Each drive wheel hangs on an arm that rocks about a fixed steel pin, and a block at each end of the pin ties it to the robot's floor plate. This job is that block, one shape for all four places.

Heights count from the plate's top face. The plate is 6 mm steel with two 6.6 mm holes for each block, 14 mm in front of the pin's axis and 14 mm behind it, both 8 mm outward from the block's inner face. The pin is 10 mm in diameter and 100 mm long, with its axis 18 mm up. It sits centrally across a pair of blocks whose inner faces are 76.4 mm apart. It must neither turn nor creep, because the arm's bushes run on it, and it must come out for repair.

Allow for 500 N along the floor at the pin when a wheel strikes a sill. The arm rocks only a few degrees. Yearly need: 400.

The pin reaches 11.8 mm into each block, so 500 N presses on the bore with 500 / (10 × 11.8) = 4.2 MPa. Aluminium 6061-T6 is ample, and milling gives a square foot and a reamed bore in one piece.

The block is 16 mm thick, 42 mm long and 31 mm high. The bore is 10.02 mm, a close slip fit, with a lead-in at both faces so that either face can look inward. An M5 hole comes down from the top on to the pin, 8 mm from the inner face and so well within the pin's length. A set screw there stops turning and creeping, and backing it off frees the pin.

Two M6 holes, 14 mm deep, take screws from under the plate. The sill load tips the block with 500 × 18 = 9 N m, or about 320 N on a screw at 28 mm spacing. The top corners have an 8 mm radius.

CAD program (FreeCAD, mm):

```python
"""Pivot block. The floor plate's top face is z = 58, and x runs along the pin."""

import FreeCAD as App
import Part
from FreeCAD import Vector

LEAD_IN = 0.5                                 # chamfer on pilots and seats
FLOOR_TOP = 58
PIVOT_Z = 76
PIVOT_D = 10
BLOCK_T, BLOCK_BOLTS = 16, 14


def seat(shape, mouth, end, d):
    """A fitted bore with a lead-in at its mouth."""
    start, inward = Vector(mouth, 0, PIVOT_Z), Vector(end - mouth, 0, 0)
    bore = Part.makeCylinder(d / 2, abs(end - mouth), start, inward)
    lead_in = Part.makeCone(d / 2 + LEAD_IN, d / 2, LEAD_IN, start, inward)
    return shape.cut(bore).cut(lead_in)


top = PIVOT_Z + 13
p = Part.makeBox(BLOCK_T, 42, top - FLOOR_TOP, Vector(-BLOCK_T / 2, -21, FLOOR_TOP))
corners = [e for e in p.Edges
           if abs(e.CenterOfMass.z - top) < 1e-6 and abs(e.BoundBox.YLength) < 1e-3]
p = p.makeFillet(8, corners)

p = seat(p, -BLOCK_T / 2, 0, PIVOT_D + 0.02)
p = seat(p, BLOCK_T / 2, 0, PIVOT_D + 0.02)
for y in (-BLOCK_BOLTS, BLOCK_BOLTS):
    p = p.cut(Part.makeCylinder(6 / 2, 14, Vector(0, y, FLOOR_TOP)))
p = p.cut(Part.makeCylinder(5 / 2, 13, Vector(0, 0, PIVOT_Z)))

result = p
Part.show(result)
```
